A cargo drone's fuselage is open at the front, and this part closes it with a smooth nose. All positions are from the hull's front edge. There the body is about 230 mm wide, and reaches 55 mm above its widest line and 113 mm below it; the hull's wall is 1.7 mm. A pitot mast 8 mm across stands upright on the centre line, 38 mm ahead of the edge, and two 3 mm air hoses run aft from its foot. The lift-off hatch closes the upper half behind the edge, and its 3 mm wide foam seal, which lies 18 to 24 mm behind the edge, needs something to stick to. The nose meets rain and air at 35 m/s. We need 60 a year.

Air at 35 m/s presses with 750 Pa, about 24 N over the whole front, so shape and joints decide this part. I sinter it in PA12 and paint it: at 60 a year a mould wouldn't pay.

The outside runs 76 mm forward from the hull's edge to a blunt tip. Behind the edge, a lip 18 mm long steps in by 1.85 mm. That clears the 1.7 mm hull wall and leaves room for glue, so the lip centres the nose as it is bonded. It ends exactly where the hatch's seal begins, and the seal sticks to its end face.

The side wall grows from 2.2 mm near the tip to 4.4 mm at the hull's edge, so that about 2.5 mm is left in the lip after its step. An 8.2 mm hole in the top takes the mast with a thin glue line, and the hoses leave through the open back.

The part in CadQuery (millimetres):

```python
"""Nose cone. Its lip is bonded into the hull, and carries the seal that the hatch's front lies on.

y runs aft from the nose's tip, so the hull's front edge is at y = 76; z runs up from the ground.
"""

import math
import cadquery as cq

BODY_WALL = 1.7
BOND = 0.1  # glue line between a skin and what is bonded into it
DRAFT = math.tan(math.radians(1.5))
RIM = 0.09  # half the glue line between two skins
WAIST = 500  # height of the widest line: hull below, hatch and deck above
NOSE_END = 76
FULL = {1: 2.3, -1: 2.7}  # how square the section is above and below the waist
BODY_ROWS = [(30, 87, 28, 91), (60, 106, 46, 106), (100, 126, 69, 123), (150, 143, 92, 139), (300, 171, 143, 169), (500, 189, 182, 189), (750, 199, 202, 198), (1000, 201, 201, 198),
             (1300, 196, 185, 190), (1600, 179, 156, 169), (1900, 152, 125, 143), (2200, 129, 104, 122), (2400, 115, 95, 111), (2600, 98, 87, 100)]
NOSE_ROWS = [(0, 10, 6, 8, 466), (4, 33, 16, 26, 469), (14, 58, 25, 51, 477), (30, 80, 31, 77, 488), (52, 100, 41, 99, 497)]
FRAME_T = 6
FRAMES = {"A": (270, 408), "B": (446, WAIST), "C": (796, WAIST), "D": (1420, WAIST), "E": (1743, 446), "F": (2191, 412), "G": (2406, 480)}  # y of the aft face, top of the web
SILL_FROM = 100
SEAL_H = 6
SEAL_RUN = SILL_FROM, FRAMES["E"][0] - FRAME_T - SEAL_H  # y of the seal's beads along the hatch's sides, between the two beads that cross the body
PITOT_Y, PITOT_Z = 38, 543


def along(rows, at):
    """The columns of rows at a value of the first, on curves that never overshoot."""
    k = min(max(sum(r[0] <= at for r in rows) - 1, 0), len(rows) - 2)
    step = rows[k + 1][0] - rows[k][0]
    t = (at - rows[k][0]) / step

    def slope(j, i):
        spans = [(rows[m + 1][0] - rows[m][0], rows[m + 1][i] - rows[m][i]) for m in (max(j - 1, 0), min(j, len(rows) - 2))]
        (h0, p), (h1, q) = [(h, rise / h) for h, rise in spans]
        return 3 * (h0 + h1) / ((h0 + 2 * h1) / p + (2 * h0 + h1) / q) if p * q > 0 else 0

    return [(1 + 2 * t) * (1 - t) ** 2 * rows[k][i] + t * (1 - t) ** 2 * step * slope(k, i) + t * t * (3 - 2 * t) * rows[k + 1][i] + t * t * (t - 1) * step * slope(k + 1, i) for i in range(1, len(rows[0]))]


def inside(outline, at, s, inset):
    """Point s (0 to 1, clockwise) of the outline at a station, moved in by inset square to the surface."""
    point = outline(at, s)
    way = outline(at, min(s + 0.002, 1)) - outline(at, max(s - 0.002, 0))
    out = 1j * way / abs(way)
    flare = ((outline(at + 0.5, s) - outline(at - 0.5, s)) * out.conjugate()).real
    return point - out * inset * math.hypot(1, flare)


def arch(s, half, high, full):
    """Half a full oval, from (-half, 0) over (0, high) to (half, 0), with draft at both feet."""
    c, n = -math.cos(math.pi * s), abs(math.sin(math.pi * s))
    r = (abs(c) ** full + n ** full) ** (-1 / full)
    return complex((half - DRAFT * high * r * n) * r * c, high * r * n)


def steps(first, last, count):
    return [first + (last - first) * k / count for k in range(count + 1)]


def stations(rows, count=30):
    """Places for a loft's sections, closer where the rows change fast."""
    fine = [(at, *(1.5 * size for size in along(rows, at))) for at in steps(rows[0][0], rows[-1][0], 1200)]
    run = [0]
    for a, b in zip(fine, fine[1:]):
        run.append(run[-1] + math.dist(a, b))
    spots = [(min(sum(d <= s for d in run), len(run) - 1), s) for s in steps(0, run[-1], count)]
    return [fine[k][0] - (fine[k][0] - fine[k - 1][0]) * (run[k] - s) / (run[k] - run[k - 1]) for k, s in spots]


def curve(points):
    return cq.Edge.makeSpline([cq.Vector(*p) for p in points], parameters=list(range(len(points))))


def loft(sections):
    return cq.Workplane(obj=cq.Solid.makeLoft(sections))


SKIN_GAP = BODY_WALL + BOND


def nose_section(y, inset):
    rows = NOSE_ROWS + [(at, *along(BODY_ROWS, at), WAIST) for at in (NOSE_END, NOSE_END + 12, NOSE_END + 24)]

    def outline(side):
        def point(at, s):
            half, above, below, mid = along(rows, at)
            return arch(s, half, above if side > 0 else below, FULL[side]) + 1j * side * mid

        return point

    upper, lower = ([(p.real, y, side * p.imag) for p in (inside(outline(side), y, s, inset) for s in steps(0, 1, 16))] for side in (1, -1))
    return cq.Wire.assembleEdges([curve(upper), curve([upper[-1], *lower[-2:0:-1], upper[0]])])


end = NOSE_END - 2 * RIM
skin = loft([nose_section(y, 0) for y in stations([*NOSE_ROWS, (end, *along(BODY_ROWS, end), WAIST)], 22)])
lip = loft([nose_section(y, SKIN_GAP + 0.05) for y in steps(end, SEAL_RUN[0] - SEAL_H, 3)])
ys = [2 + (SEAL_RUN[0] - SEAL_H) * s * s for s in steps(0.16, 1, 16)]
hollow = loft([nose_section(y, 2.2 + 2.2 * min(y / end, 1) ** 2) for y in ys])
pitot = cq.Workplane("XY", origin=(0, PITOT_Y, WAIST - 5)).circle(4 + BOND).extrude(PITOT_Z - (WAIST - 5))

result = skin.union(lip).cut(hollow).cut(pitot)
```
